We need the lever that sits on the servo of a drone's payload release and pulls its linkage. Quantity: 1,500 a year.

Datum is the end of the servo's shaft, on its axis. The shaft has the standard 25-tooth spline, 5.9 mm across, from 0.4 to 4.1 mm behind its end, and an M3 thread inside. The servo's collar begins 4.3 mm behind the end and mustn't be touched.

The linkage hangs on an M3 screw 24 mm from the axis. The screw comes from behind through a spacer 7 mm across, whose front face lies 0.5 mm behind the shaft's end; a lock nut follows in front. The lever swings 54°, and the servo stalls at 1.27 N m. There must be no backlash on the spline, and the lever must come off again for a servo change. Tools reach it from the front, and from the side away from the load. It works outdoors, in dust.

Backlash rules out a plain push-on socket, so the hub is slit and clamped. It is 15.5 mm across and 6 mm thick, milled from 6061-T6 bar and anodised.

The socket is 3.5 mm deep and seats on the shaft's end, which leaves 0.8 mm to the collar. Its spline is broached, and an undercut at the floor lets the broach run out and its chips break off. An M3 screw through the floor holds the hub down.

The slit runs right across the hub and ends in a 2.2 mm hole at the arm's root. An M2 screw on each side of the spline closes it, both heads on the side that tools can reach.

The arm is 3 mm thick and level with the hub's front, so its back meets the spacer. At stall about 53 N acts 14.7 mm beyond the slit's end hole, which gives some 28 MPa there. The pivot hole at 24 mm is tapped M3; a spare one sits at 20.

The model, in CadQuery:

```python
"""Horn, the lever on the servo. Its origin is on the shaft's axis in the hub's back face, 3.5 mm behind the shaft's end; x runs along the arm, y to the side away from the load, z to the front."""

from math import asin, atan2, cos, hypot, radians, sin, sqrt
import cadquery as cq

BREAK = 0.3  # chamfer on edges and mouths
M2, M3 = 2, 3
TAP_DRILL = {M2: 1.6, M3: 2.5}
HORN_R, HORN_SPARE_R = 24, 20
HUB_D, HUB_T, ARM_T, ARM_W, ARM_TIP_R, ARM_BLEND = 15.5, 6, 3, 7.4, 3.3, 7
SLIT_W, SLIT_END, SLIT_END_D = 0.8, 9.3, 2.2
SEAT_D, SEAT_DEPTH, CENTRE_HOLE = 6, 0.8, 3.2
SPLINE_TEETH, SPLINE_D, SPLINE_ROOT, SPLINE_PLAY = 25, 5.9, 5.3, 0.04  # standard 25T servo spline
SOCKET_D, SOCKET_DEPTH = 5.4, 3.5  # the horn seats on the shaft's end, clear of the case
UNDERCUT_D, UNDERCUT_W = 6.3, 0.8  # at the socket's floor
SPLINE_L = SOCKET_DEPTH - UNDERCUT_W
CLAMP_AT = 5
CLAMP_SEAT = 2.2
CLAMP_D = M2
CLAMP_CLEAR = 2.2
CLAMP_BORE = 4
CLAMP_THREAD = 7  # the thread's depth under the seat


def polar(radius, angle):
    return radius * cos(radians(angle)), radius * sin(radians(angle))


def tangents(arcs):
    """The straight from each arc of an outline to the next: its start and its end."""
    lines = []
    for (x0, y0, r0), (x1, y1, r1) in zip(arcs, arcs[1:] + arcs[:1]):
        heading = atan2(y1 - y0, x1 - x0) + asin((r0 - r1) / hypot(x1 - x0, y1 - y0))
        lines.append(((x0 + r0 * sin(heading), y0 - r0 * cos(heading)), (x1 + r1 * sin(heading), y1 - r1 * cos(heading))))
    return lines


def outline(arcs, z=0):
    """A closed wire of arcs joined by their tangents."""
    *lines, (first, second) = tangents(arcs)
    wire = cq.Workplane("XY", origin=(0, 0, z)).moveTo(*first).lineTo(*second)
    for start, end in lines:
        wire = wire.tangentArcPoint(start, relative=False).lineTo(*end)
    return wire.tangentArcPoint(first, relative=False).close()


def blend(hub_r, half_width, radius):
    """The centre of the hollow arc that leads from a round hub into an arm along x."""
    y = half_width + radius
    return sqrt((hub_r + radius) ** 2 - y**2) + 0.1, y


def spline_points(play=0, turn=0):
    return [polar(((SPLINE_ROOT if k % 2 else SPLINE_D) + play) / 2, turn + k * 180 / SPLINE_TEETH) for k in range(2 * SPLINE_TEETH)]


HUB_X, HUB_Y = blend(HUB_D / 2, ARM_W / 2, ARM_BLEND)
HORN_OUTLINE = [(0, 0, HUB_D / 2), (HUB_X, -HUB_Y, -ARM_BLEND), (HORN_R, 0, ARM_TIP_R), (HUB_X, HUB_Y, -ARM_BLEND)]

hub_back = cq.Workplane(cq.Plane(origin=(0, 0, 0), xDir=(1, 0, 0), normal=(0, 0, -1)))
arm_back = cq.Workplane(cq.Plane(origin=(0, 0, HUB_T - ARM_T), xDir=(1, 0, 0), normal=(0, 0, -1)))
front = cq.Workplane("XY", origin=(0, 0, HUB_T))

horn = (
    cq.Workplane("XY")
    .circle(HUB_D / 2)
    .extrude(HUB_T - ARM_T)
    .union(outline(HORN_OUTLINE, HUB_T - ARM_T).extrude(ARM_T))
    .faces(">Z")
    .edges()
    .chamfer(BREAK)
)

# spline socket; the broach runs out in the undercut, where its chips break off
horn = horn.copyWorkplane(hub_back).cskHole(SOCKET_D, SOCKET_D + 2 * BREAK, 90, SOCKET_DEPTH)
horn = horn.cut(cq.Workplane("XY").polyline(spline_points(SPLINE_PLAY)).close().extrude(SPLINE_L))
horn = horn.cut(cq.Workplane("XY", origin=(0, 0, SPLINE_L)).circle(UNDERCUT_D / 2).extrude(UNDERCUT_W))
horn = horn.copyWorkplane(front).cboreHole(CENTRE_HOLE, SEAT_D, SEAT_DEPTH)
horn = (
    horn.copyWorkplane(arm_back)
    .pushPoints([(HORN_R, 0), (HORN_SPARE_R, 0)])
    .cskHole(M3, M3 + BREAK, 90, ARM_T)
)

# clamp: a slit that ends in a hole, and a screw on each side of the spline, its head on the side away from the load
horn = horn.copyWorkplane(front).pushPoints([(SLIT_END, 0)]).hole(SLIT_END_D)
horn = horn.cut(
    cq.Workplane("XY", origin=(-HUB_D, 0, 0)).box(SLIT_END + HUB_D, SLIT_W, HUB_T, centered=(False, True, False))
)
for diameter, depth in (
    (CLAMP_BORE, HUB_D / 2 - CLAMP_SEAT),
    (CLAMP_CLEAR, HUB_D / 2),
    (CLAMP_D, HUB_D / 2 - CLAMP_SEAT + CLAMP_THREAD),
    (TAP_DRILL[CLAMP_D], HUB_D),
):
    horn = horn.cut(
        cq.Workplane("ZX", origin=(0, HUB_D / 2, HUB_T / 2))
        .pushPoints([(0, -CLAMP_AT), (0, CLAMP_AT)])
        .circle(diameter / 2)
        .extrude(-depth)
    )

result = horn
```
